Between a swinging crank and its link we need a pivot, 60 a year, that turns through 76 degrees up to 40 times a minute and takes up to 530 N sideways. From the crank's flat face as zero, the link runs from 3 to 15 mm and holds a 6001 bearing (12 mm bore, inner ring 17 mm outside) between 7 and 15 mm. An M8 screw along the axis enters the crank, and under its head lies a 17 mm washer that must grip the bearing's inner ring; the machine stands in a dry room and is wiped down.

The pivot is a stepped sleeve turned from stainless bar, and the M8 screw passes through its 8.2 mm bore. The screw clamps sleeve, bearing and crank together, so the crank needs only a tapped hole and no press fit.

The first 7 mm is 16 mm across. It spaces the bearing from the crank and presses only on its inner ring. The seat is 11.98 mm, so the bearing slides on by hand at assembly. It is 7.8 mm long against the bearing's 8 mm, so the washer grips the ring before it meets the sleeve.

At the bearing's middle, 11 mm from the crank, 530 N makes 5.8 N m. The 16 mm foot stays shut if the screw pulls with more than 2.3 kN. The screw has play in the bore, so friction alone keeps the foot from sliding: at a coefficient of 0.15, 530 N needs 3.5 kN. That larger pull decides, and it is still easy for an M8. A chamfer at the tip leads the bearing on.

The model, in CadQuery:

```python
"""Crank pin."""

import cadquery as cq

STAND_Y = 369
CRANK_Y = 366
LINK_T = 12
SLEEVE_BORE = 8.2
SEAT_L = 8
LEAD_IN = 0.5
SLIP_D = 11.98

spacer = STAND_Y + LINK_T - SEAT_L - CRANK_Y

result = (
    cq.Workplane("XY")
    .circle(16 / 2)
    .extrude(spacer)
    .faces("<Z")
    .edges()
    .chamfer(0.3)
    .faces(">Z")
    .workplane()
    .circle(SLIP_D / 2)
    .extrude(SEAT_L - 0.2)
    .faces(">Z")
    .edges()
    .chamfer(LEAD_IN)
    .faces(">Z")
    .workplane()
    .hole(SLEEVE_BORE)
)
```
